- Front end of a 22 mm gearhead: it holds the output bearings and bolts the whole drive to its bracket.
- Datum: the rear face; distances run forward.
- Bracket: lies on the face at 13 mm; pilot hole 15 mm, six M2 screws on a 19 mm circle, the first at 45°. The bracket is 2.5 mm thick.
- Gear housing: 22 mm outside, 19.2 mm bore, ends at 9.5 mm. Three M2 countersunk screws come in radially at 7.2 mm, the first at 75°.
- Bearings: 5 × 13 × 4 mm, rated 430 N static. The shaft carries a circlip and shim ahead of the front one.
- Worst load: the belt pulls 167 N sideways at 19.05 mm, with 0.7 N·m.
- Still air, 40 °C, warm motor behind.
- 3,000 a year.

Where do the bearings go? The front one can sit at 9.7 to 13.7 mm, just behind the end of the pilot, with room for shim and circlip inside it. With the rear one at 0 to 4 mm they stand 9.7 mm apart, and the front one takes 167 × (1 + 7.35 / 9.7) = 294 N of its 430. Side by side it would be 474 N.

So a 5.7 mm web stands between the seats. Its 11.4 mm bore backs the 13 mm outer rings, and its thickness takes the radial screws' threads, which run right through.

I turn it from aluminium 6061 and anodise it. Pilot, spigot and both 12.99 mm seats come in one chucking, so shaft, gears and bracket share an axis. The seats are plugged for anodising: a 0.01 mm film would narrow them by about 0.01 and double their interference. The spigot is 19.16 mm, 0.04 under the housing's bore.

The band behind the mounting face is only 3.5 mm long. The M2 holes are therefore flat-bottomed, drilled 3.1 mm and tapped 2.5, so that they don't break through.

The part in OpenSCAD (millimetres):

```openscad
// Front flange.

$fn = 96;

BODY_D = 22;
EDGE = 0.2;  // broken edge
LEAD_IN = 0.3;  // chamfer on seats, spigot and pilot
BEARING_FIT = 0.01;  // interference of a ball bearing's seat, N7; the journals are h5, a light push fit
SLIP = 0.04;  // play of the spigot in the gear housing
M2 = 2;
M2_CORE = 1.6;
M2_PITCH = 0.4;
FLANGE_BAND = 3.5;
SPIGOT_D = 19.2;
FLANGE_SPIGOT = 9.5;
RADIAL_SCREWS = 3;  // through the gear housing into the spigot
RADIAL_CLOCK = 75;
RADIAL_FROM_SEAM = 2.3;
PILOT_D = 15;  // output face of 22 mm gearheads
PILOT_H = 2.1;
MOUNT_CIRCLE = 19;  // output face of 22 mm gearheads
MOUNT_HOLES = 6;
MOUNT_CLOCK = 45;
MOUNT_TAPPED = 2.5;  // a thread 3 deep, drilled 3.6, would break through the band
MOUNT_DRILLED = 3.1;
FLANGE_LEN = FLANGE_SPIGOT + FLANGE_BAND + PILOT_H;
OUT_BEARING = [5, 13, 4];  // 695ZZ, static rating 430 N: bore, outside, width
WEB_T = 5.7;  // between the output bearings
WEB_BORE = 11.4;

eps = 0.01;

face = FLANGE_SPIGOT + FLANGE_BAND;
spigot = SPIGOT_D - SLIP;
seat_d = OUT_BEARING[1] - BEARING_FIT;
width = OUT_BEARING[2];

// The section of the turned piece, as [radius, z].
module half_section() {
    polygon([
        [seat_d / 2 + LEAD_IN, 0],
        [spigot / 2 - LEAD_IN, 0],
        [spigot / 2, LEAD_IN],
        [spigot / 2, FLANGE_SPIGOT],
        [BODY_D / 2 - EDGE / 2, FLANGE_SPIGOT],
        [BODY_D / 2, FLANGE_SPIGOT + EDGE / 2],
        [BODY_D / 2, face - EDGE],
        [BODY_D / 2 - EDGE, face],
        [PILOT_D / 2, face],
        [PILOT_D / 2, FLANGE_LEN - LEAD_IN],
        [PILOT_D / 2 - LEAD_IN, FLANGE_LEN],
        [seat_d / 2 + LEAD_IN, FLANGE_LEN],
        [seat_d / 2, FLANGE_LEN - LEAD_IN],
        [seat_d / 2, width + WEB_T],
        [WEB_BORE / 2, width + WEB_T],
        [WEB_BORE / 2, width],
        [seat_d / 2, width],
        [seat_d / 2, LEAD_IN]
    ]);
}

// A tapped hole down from z = 0; its core runs on to the drilled depth.
module blind_hole(d, depth, core, drilled) {
    translate([0, 0, -depth]) cylinder(d = d, h = depth + eps);
    translate([0, 0, -drilled]) cylinder(d = core, h = drilled + eps);
}

module radial_hole() {
    depth = (spigot - WEB_BORE) / 2 + M2_PITCH;
    translate([spigot / 2 - depth, 0, FLANGE_SPIGOT - RADIAL_FROM_SEAM])
        rotate([0, 90, 0])
            cylinder(d = M2, h = depth + eps);
}

difference() {
    rotate_extrude() half_section();

    for (k = [0 : MOUNT_HOLES - 1])
        rotate([0, 0, MOUNT_CLOCK + k * 360 / MOUNT_HOLES])
            translate([MOUNT_CIRCLE / 2, 0, face])
                blind_hole(M2, MOUNT_TAPPED, M2_CORE, MOUNT_DRILLED);

    for (k = [0 : RADIAL_SCREWS - 1])
        rotate([0, 0, RADIAL_CLOCK + k * 360 / RADIAL_SCREWS])
            radial_hole();
}
```
